- Insulates the winding of a small solenoid from the steel can round it, and anchors its leads.
- Bobbin: flanges 22 across, 32 over both; the winding between them is 21.8 across.
- Can: slid on afterwards, bore 23. It has a lead hole 12 across, centred 8 from the bobbin's lower end.
- Two leads of 0.75 mm² leave through that hole.
- Supply: 220 V DC; 1.6 A for 80 ms, then 0.08 A for as long as a command is held.
- It must stand the coil's heat and the can's edge sliding over it.
- 6,000 a year.

Between flange and can there is 0.5 all round. A moulded sleeve that thin would be hard to fill and would need play on the flanges as well as in the can. Tape wound on in place has neither problem, so the wrap is glass tape, built up to 0.4 and varnished with the coil. That leaves 0.1 for the can to slide on.

It covers the full 32, over both flanges, so no bare wire faces the can at the ends.

The opening for the leads is only 6 across, in the middle of the can's 12 hole. The tape therefore stands 3 inside the steel edge all round, which keeps that edge away from the winding. The same turns can't hold the leads, though. A lead of 0.75 mm² is about 2 thick over its insulation, and there is only 0.1 under the tape and 0.1 between tape and can, so the can won't slide over leads that are taped down first. They must be soldered on through the hole once the can is in place, and with the wrap alone a pull on them would reach the fine wire. So a binding outside the can anchors them. The two joints are sleeved, and the leads are laid side by side up the outside of the can, with a little slack at the joints. Two turns of adhesive glass tape, 12 wide and 0.2 thick, bind them to it from 3 above the hole. The can's wall lies between this binding and the wrap, so it is a separate length of tape, and the program draws the wrap alone.

On the deck that carries the solenoid, the next can may stand only 1 away. The binding's 0.4 leaves 0.6 there, but tape can't be wound through such a gap, so the leads are soldered and bound before the solenoid is screwed down. The wiring's designer is asked for that order of work, and for 50 more on each lead: 21 from the joint up to the binding's top, 21 down again and 8 for the turn.

CAD program (CadQuery, mm):

```python
"""Coil wrap. Glass tape over the winding and both flanges; it parts them from the can and leaves an opening for the leads.
The binding that anchors the leads is separate tape, wound outside the can once they are soldered on, and isn't drawn here.
z = 0 is the can's lower end, 3 below the bobbin's."""

import cadquery as cq

CAN_D = 26
END_T = 3
LEAD_HOLE = 12
LEAD_Z = 8
RELEASE_FLANGE = (22, 2.5)
WRAP_T = 0.4
RELEASE_BOBBIN = (END_T, 35)

(low, high), bore = RELEASE_BOBBIN, RELEASE_FLANGE[0]
lead_hole = (
    cq.Workplane("XZ", origin=(0, 0, low + LEAD_Z))
    .circle(LEAD_HOLE / 4)
    .extrude(-CAN_D)
)
wrap = (
    cq.Workplane("XY", origin=(0, 0, low))
    .circle(bore / 2 + WRAP_T)
    .circle(bore / 2)
    .extrude(high - low)
    .cut(lead_hole)
)

result = wrap
```
